Control electronics at the front of a walk-behind glass lifter need a cover against rain and knocks that one person can lift off; 60 are built a year. Lengths run back from the tub's front face and heights from the ground. The tub is 330 mm wide outside. M6 screws enter each side at 320 back and 510 high, and at 88 back and 410 high. The neighbouring hood ends 365 back, with its top 573 high and falling forward at 9.5°, and the two should line up. A separate sloping nose piece closes the front, from 45 back and 519 high to 28 ahead and 458 high, then straight down to 380. Cables rise to 525 at 270 back. A radio aerial with an M16 stud sits on top, 127 back and 110 left of centre.

Sixty covers a year don't repay a mould or a press tool, so this is one laser-cut blank with two folds: a channel that drops over the tub. At 330 mm inside, exactly the tub's width, it would have nothing to spare for paint or for errors in folding and welding, and would bind. So it is 332 mm inside, which leaves 1 mm on each side. The designers of the nose piece and the neighbouring hood are asked to widen theirs by the same 2 mm: the nose piece fills the width between this hood's sides, and the neighbour's sides must line up with them. Mild steel DC01 of 2 mm folds to a 2 mm inside radius. The piece weighs about 3.6 kg, easy for one person.

The top continues the neighbour's 9.5° slope and starts 2 mm in front of it, so the hoods come off separately. Left open, that gap would let rain running down the neighbour's top drip onto the electronics. So the neighbour's designer is asked for a rubber strip 40 mm wide, bonded to that hood along the front edge of its top and 50 mm down each side. It covers the gap and laps 20 mm over this hood. With its screws out, this hood slides 25 mm forward from under the strip and lifts off. It goes back the same way, and the strip must be pulled out over its edge before the screws go in; caught underneath, it would lead the rain inside. Over the cables 270 mm back, the top still stands at 557 mm. The side walls run on past the end of the top and follow the nose piece's slope, which gives it an edge to be welded to. They reach down to 380 mm, 30 mm below the lower screws.

Each side has two 6.6 mm holes for M6. The aerial's hole is 16.5 mm. Black powder coat keeps out rust.

The model, in OpenSCAD:

```openscad
/*
Front hood.

x runs forward, y to the left, z up. The origin is the kink where the neighbouring hood's top begins to fall,
778 behind the tub's front face, 642 above the ground and midway across the tub.
The constants give x from a point 1500 behind that face, and z from the ground; AERIAL_AT runs from the kink, along and across the slope.
*/

$fn = 96;
eps = 0.01;

CLEAR_6 = 6.6;
FINE_D = 16;
TUB_Y = 165;
HOOD_Y = TUB_Y + 1;  // inside of the hood's walls, with room for paint and for errors in folding and welding
COVER_T = 2;
HOOD_KINK = [722, 642];
HOOD_SLOPE = 9.5;
HOOD_SEAM = 1135;
HOOD_NOSE = 1455;
HOOD_FRONT = [1528, 458];
NOSE_HEM = 380;
HOOD_SCREWS = [[1180, 510], [1412, 410]];
AERIAL_AT = [660, 110];

function polar(r, angle, about = [0, 0]) = about + r * [cos(angle), sin(angle)];

function hood_top(x) = [x, HOOD_KINK[1] - (x - HOOD_KINK[0]) * tan(HOOD_SLOPE)];

// Two points of an end of the sloping top, square to it through the bend.
function square_cut(x) = [for (r = [6, -6]) polar(r, 90 - HOOD_SLOPE, hood_top(x))];

function unit(v) = v / norm(v);
function spot(c) = [c[0], c[1]];

// Points of an arc of radius r in the convex corner at here, counterclockwise.
function corner_arc(before, here, after, r) =
    let (
        back = unit(before - here),
        on = unit(after - here),
        half = acos(back * on) / 2,
        centre = here + unit(back + on) * r / sin(half),
        start = atan2(back[0], -back[1]),
        steps = $fn / 4
    )
    [for (i = [0 : steps]) polar(r, start + (180 - 2 * half) * i / steps, centre)];

// A flat face through corners [u, v] and rounded corners [u, v, radius], counterclockwise.
module face(corners) {
    n = len(corners);
    polygon([
        for (k = [0 : n - 1])
            let (c = corners[k])
            each len(c) < 3
                ? [c]
                : corner_arc(spot(corners[(k + n - 1) % n]), spot(c), spot(corners[(k + 1) % n]), c[2])
    ]);
}

module rounded_block(half_width, bottom, top, r) {
    offset(r) offset(delta = -r)
        translate([-half_width, bottom])
            square([2 * half_width, top - bottom]);
}

module channel_section() {
    difference() {
        rounded_block(HOOD_Y + COVER_T, -300, 0, 2 * COVER_T);
        rounded_block(HOOD_Y, -310, -COVER_T, COVER_T);
    }
}

// A channel over the tub whose top passes through the kink, trimmed to a side view, with the screw holes that fall in it.
module hood_blank(slope, side) {
    difference() {
        intersection() {
            rotate([0, slope, 0])
                rotate([90, 0, 90])
                    linear_extrude(1800, center = true)
                        channel_section();
            rotate([90, 0, 0])
                linear_extrude(400, center = true)
                    translate(-HOOD_KINK)
                        face(side);
        }
        for (s = HOOD_SCREWS)
            translate([s[0] - HOOD_KINK[0], 0, s[1] - HOOD_KINK[1]])
                rotate([90, 0, 0])
                    cylinder(d = CLEAR_6, h = 400, center = true);
    }
}

rear = square_cut(HOOD_SEAM + 2);  // a rubber strip on the neighbour covers the gap of 2
front = square_cut(HOOD_NOSE);

difference() {
    hood_blank(HOOD_SLOPE, [
        rear[0],
        rear[1],
        [rear[1][0], NOSE_HEM, 3],
        [HOOD_FRONT[0], NOSE_HEM, 3],
        [HOOD_FRONT[0], HOOD_FRONT[1], 4],
        front[1],
        front[0]
    ]);
    rotate([0, HOOD_SLOPE, 0])
        translate([AERIAL_AT[0], AERIAL_AT[1], -COVER_T - eps])
            cylinder(r = FINE_D / 2 + 0.25, h = COVER_T + 2 * eps);
}
```
